- Job: carries a 2.5-inch disk in a server tray, ties the tray's front to it, and earths it.
- Datum: centreline x, tray's front face y, bay floor z, in mm.
- Disk: 69.85 wide, base at z 1, connector end at y 119.4; M3 side holes at y 28.8 and 105.4, z 4.
- Backplane socket: keep the floor clear behind y 107.4, 52 wide.
- Side rails, outside the pan: each has three windows 6.6 long and 3.4 high, starting at y 17.1, 61.3 and 95.6, centred at z 4.8. At each window's front is a ledge 1.25 thick. Rails go on by sliding 2.4 rearward and must end tight. Each rail also has two spring tongues that bend inward: leave the pan's wall open behind them, 11.8 long from y 36.6 and 80.4, and 5.2 high, centred at z 5.8.
- Front block: its back lies at y 12.7; 2.2 mm screws come from inside at x −29 and 14, z 9.
- Load: 50 N forward at x −33.7, z 17.
- Air enters from the front between x −27 and 11: at least 270 mm² open there, in holes at most 6 on a side.
- Dry air; at most 40 g; 100,000 a year.

The pan has to conduct, stay light and hold many features in one piece, which suits 430 stainless sheet from a progressive die. At 0.6 mm it weighs about 34 g; 1 mm would give 56 g.

- **Seat:** 70.2 mm between the walls leaves 0.35 mm for the disk. The floor's top is at z 1.
- **Hooks:** three per wall, lanced out at 45° and pointing forward. They stand 1.15 mm off the wall, so a 1.25 mm ledge wedges 0.1 mm tight.
- **Front wall:** folded up from the floor, 64 mm wide. Lugs from the side walls lap behind it, and the left screw passes through its lug, so the 50 N pull reaches the side wall as well as the fold. Acting at z 17, it also tips the front block about its foot, near z 1: the screws at z 9 then hold about 50 × 16 / 8 = 100 N, most of it on the left one. The 0.6 mm lug may take a set at that, so pull a folded sample before the die is cut.
- **Air:** vents of 4 × 5 mm with 0.8 mm webs; 39 floor holes of 8 mm open the disk's underside and save 9 g.
- **Rear:** the floor is cut back from y 106.3, 54 mm wide.
- **Bends:** except at the hooks, the inner radius equals the sheet thickness.

The model, in FreeCAD:

```python
"""Pan."""

import FreeCAD as App
import Part
from FreeCAD import Vector
from math import radians, sin, tan

HEIGHT = 18
MID = HEIGHT / 2  # height of the front screws and of the vents' middle
SEAT_W, FLOOR_Z = 70.2, 1
DISK_SCREWS = [(28.8 + i * 76.6, FLOOR_Z + 3) for i in (0, 1)]
DISK_SCREW_D = 3.4
SHEET, BEND_R = 0.6, 0.6
WALL_X = SEAT_W / 2 + SHEET
WALL_START, PAN_END, WALL_TOP, WALL_R = 14.8, 111.3, 12, 2.5
FRONT_W, FRONT_TOP, CORNER_R = 64, 16, 0.5  # front wall
LUG_X, LUG_FOOT = 26.4, 2.2  # lugs lap behind the front wall and tie it to the side walls
CUTBACK_W, CUTBACK_Y = 54, 106.3  # clears the backplane's socket
HOLE_D, HOLE_PITCH, ROW_PITCH, FIRST_ROW = 8, 10, 11, 26.7
FLOOR_HOLES = [((i - (n - 1) / 2) * HOLE_PITCH, FIRST_ROW + row * ROW_PITCH)
               for row, n in enumerate((6, 5, 6, 5, 6, 5, 6)) for i in range(n)]
HOOK_W, HOOK_L, HOOK_RISE, HOOK_ROOT = 3.3, 4.4, 1.75, 3.8  # lanced hooks that hold the rails, their tips
VENT_W, VENT_H, VENT_WEB = 4, 5, 0.8  # screen in front wall
VENT_FIELDS = ((-25.2, 4), (-5.4, 4), (18.9, 2))  # first column and count: two fields where the air enters, one beyond the right screw
VENTS = [(x + i * (VENT_W + VENT_WEB), MID + s * (VENT_H + VENT_WEB) / 2)
         for x, n in VENT_FIELDS for i in range(n) for s in (-1, 1)]
WINDOW_Y = (17.1, 61.3, 95.6)
WINDOW_Z = 4.8
TONGUE_Y = (36.6, 80.4)
TONGUE_Z = 5.8
RELIEF_L = 11.8
RELIEF_H = 5.2
DEPTH = 12.5
FOIL = 0.2
FRONT_Y = DEPTH + FOIL  # the pan's front face
LUG_Y = FRONT_Y + SHEET
SCREWS = ((-29, LUG_Y + SHEET), (14, LUG_Y))
SCREW_CLEAR = 2.5

X, Y, Z = Vector(1, 0, 0), Vector(0, 1, 0), Vector(0, 0, 1)


def prism(points, direction):
    """Extrude the closed outline through the points."""
    return Part.Face(Part.makePolygon(points + points[:1])).extrude(direction)


def fillet(body, radius, *mids):
    """Round the edges given by their midpoints."""
    edges = [e for e in body.Edges
             if any(e.CenterOfMass.distanceToPoint(Vector(*m)) < 0.001 for m in mids)]
    return body.makeFillet(radius, edges)


def round_along(box, axis):
    """Round the edges of a box that run along an axis."""
    edges = [e for e in box.Edges if abs(e.tangentAt(e.FirstParameter).dot(axis)) > 0.99]
    return box.makeFillet(CORNER_R, edges)


def bend(body, outer, inner):
    """Round the outer and inner edge of a sheet's bend, each given by its midpoint."""
    return fillet(fillet(body, BEND_R, inner), BEND_R + SHEET, outer)


def mirrored(body):
    """The same body on the other side of the tray."""
    return body.mirror(Vector(0, 0, 0), X)


reach, knee = HOOK_L + HOOK_RISE - HOOK_RISE / sin(radians(45)), SHEET / 2 * tan(radians(22.5))

# floor and side walls
pan = prism([Vector(x, WALL_START, z) for x, z in (
    (-WALL_X, WALL_TOP), (-WALL_X, FLOOR_Z - SHEET), (WALL_X, FLOOR_Z - SHEET), (WALL_X, WALL_TOP),
    (SEAT_W / 2, WALL_TOP), (SEAT_W / 2, FLOOR_Z), (-SEAT_W / 2, FLOOR_Z), (-SEAT_W / 2, WALL_TOP),
)], Y * (PAN_END - WALL_START))
pan_mid = (WALL_START + PAN_END) / 2
for s in (-1, 1):
    pan = bend(pan, (s * WALL_X, pan_mid, FLOOR_Z - SHEET), (s * SEAT_W / 2, pan_mid, FLOOR_Z))
pan = fillet(pan, WALL_R, *[(s * (WALL_X - SHEET / 2), PAN_END, WALL_TOP) for s in (-1, 1)])

# lugs, folded in from the side walls
lug = prism([Vector(x, y, LUG_FOOT) for x, y in (
    (WALL_X, WALL_START), (WALL_X, LUG_Y), (LUG_X, LUG_Y),
    (LUG_X, LUG_Y + SHEET), (SEAT_W / 2, LUG_Y + SHEET), (SEAT_W / 2, WALL_START),
)], Z * (WALL_TOP - LUG_FOOT))
lug_mid = (LUG_FOOT + WALL_TOP) / 2
lug = bend(lug, (WALL_X, LUG_Y, lug_mid), (SEAT_W / 2, LUG_Y + SHEET, lug_mid))

# front wall
front = prism([Vector(-FRONT_W / 2, y, z) for y, z in (
    (FRONT_Y, FRONT_TOP), (FRONT_Y, FLOOR_Z - SHEET), (WALL_START, FLOOR_Z - SHEET),
    (WALL_START, FLOOR_Z), (LUG_Y, FLOOR_Z), (LUG_Y, FRONT_TOP),
)], X * FRONT_W)
front = bend(front, (0, FRONT_Y, FLOOR_Z - SHEET), (0, LUG_Y, FLOOR_Z))
front = fillet(front, CORNER_R, *[(s * FRONT_W / 2, FRONT_Y + SHEET / 2, FRONT_TOP) for s in (-1, 1)])

# vents and screw holes
vents = [
    round_along(Part.makeBox(VENT_W, SHEET, VENT_H, Vector(x - VENT_W / 2, FRONT_Y, z - VENT_H / 2)), Y)
    for x, z in VENTS
]
screw_holes = [
    Part.makeCylinder(SCREW_CLEAR / 2, y - FRONT_Y, Vector(x, FRONT_Y, MID), Y)
    for x, y in SCREWS
]
pan = pan.multiFuse([lug, mirrored(lug), front.cut(vents)]).cut(screw_holes)

# floor holes and rear cut-back
floor_holes = [Part.makeCylinder(HOLE_D / 2, FLOOR_Z, Vector(x, y, 0)) for x, y in FLOOR_HOLES]
cutback = round_along(
    Part.makeBox(CUTBACK_W, 2 * (PAN_END - CUTBACK_Y), FLOOR_Z, Vector(-CUTBACK_W / 2, CUTBACK_Y, 0)), Z)
pan = pan.cut(floor_holes + [cutback])
pan = fillet(pan, 1, *[(s * CUTBACK_W / 2, PAN_END, FLOOR_Z - SHEET / 2) for s in (-1, 1)])

# screw holes, room for the tongues, openings of the hooks
disk_holes = [
    Part.makeCylinder(DISK_SCREW_D / 2, 2 * WALL_X, Vector(-WALL_X, y, z), X)
    for y, z in DISK_SCREWS
]
reliefs = [
    round_along(Part.makeBox(2 * WALL_X, RELIEF_L, RELIEF_H, Vector(-WALL_X, t, TONGUE_Z - RELIEF_H / 2)), X)
    for t in TONGUE_Y
]
windows = [
    Part.makeBox(2 * WALL_X, HOOK_L, HOOK_W, Vector(-WALL_X, w + HOOK_ROOT - HOOK_L, WINDOW_Z - HOOK_W / 2))
    for w in WINDOW_Y
]
pan = pan.cut(disk_holes + reliefs + windows)

# hooks step out at 45 degrees and point forward
hooks = []
for w in WINDOW_Y:
    root = Vector(WALL_X, w + HOOK_ROOT, WINDOW_Z - HOOK_W / 2)
    hook = prism([root + Vector(x, y, 0) for x, y in (
        (-SHEET, -knee), (HOOK_RISE - SHEET, -HOOK_RISE - knee), (HOOK_RISE - SHEET, -reach),
        (HOOK_RISE, -reach), (HOOK_RISE, knee - HOOK_RISE), (0, knee), (-SHEET, knee),
    )], Z * HOOK_W)
    hooks += [hook, mirrored(hook)]

result = pan.multiFuse(hooks).removeSplitter()
Part.show(result)
```
